Beside a laser cutter stands a post that holds up the boom for its fume hose. Heights are from the floor. At the bottom, a welded stub arm, 40 mm wide and 80 mm high, reaches out from the frame between 270 and 350 mm and ends 1155 mm from the machine's centreline. At the top, the boom's centreline meets the post's at 1545 mm and rises over the bed at 28.5° to the horizontal. The boom is 40 mm square tube with a 3 mm wall, 1175 mm long, about 4 kg.

Allow 100 N of hose weight and pull, 1150 mm along the boom. The post must stay within 1250 mm of the machine's centreline. The gantry passes close by, so it mustn't sway much. One on each of 100 machines a year.

The post takes bending from the boom, and the hose can also tug it sideways as the gantry travels, so a square tube suits it. I take the boom's own section, 40 x 40 x 3 mm S235. One stock size then serves both, and the two ends match at the joint.

The hose acts 1150 × cos 28.5° = 1011 mm out, which makes 101 N m; the boom's weight adds about 20. With a section modulus near 5000 mm³ that is about 24 MPa. Bending of the post lets the hook sink about 6 mm under the hose load, which is harmless.

Post and boom turn through 61.5°, so each is sawn at half of that, 30.75°. The cut faces then coincide and weld all round without a gusset. The length is 1275 mm on the centreline, from the arm's lower edge to the joint, and the arm is welded to the flat inner face. The open foot takes a plastic plug.

The model, in CadQuery:

```python
"""Mast, the post for the hose boom. z = 0 is its foot, 270 mm above the floor; y points to the machine's centreline."""

import math

import cadquery as cq

MAST_W = 40
MAST_WALL = 3
MAST_Z = (270, 1545)
BOOM_RISE = 28.5


def hollow(w, h, wall, r):
    """The section of a rectangular tube."""
    inner = cq.Sketch().rect(w - 2 * wall, h - 2 * wall)
    if r > wall:
        inner = inner.vertices().fillet(r - wall).reset()
    return cq.Sketch().rect(w, h).vertices().fillet(r).reset().face(inner, mode="s")


MITRE = (90 - BOOM_RISE) / 2

height = MAST_Z[1] - MAST_Z[0]
drop = MAST_W * math.tan(math.radians(MITRE))
above = (
    cq.Workplane("YZ")
    .polyline(
        [
            (-MAST_W, height + drop),
            (MAST_W, height - drop),
            (MAST_W, height + 2 * MAST_W),
            (-MAST_W, height + 2 * MAST_W),
        ]
    )
    .close()
    .extrude(MAST_W, both=True)
)
mast = (
    cq.Workplane("XY")
    .placeSketch(hollow(MAST_W, MAST_W, MAST_WALL, MAST_WALL + 2))
    .extrude(height + MAST_W)
    .cut(above)
)

result = mast
```
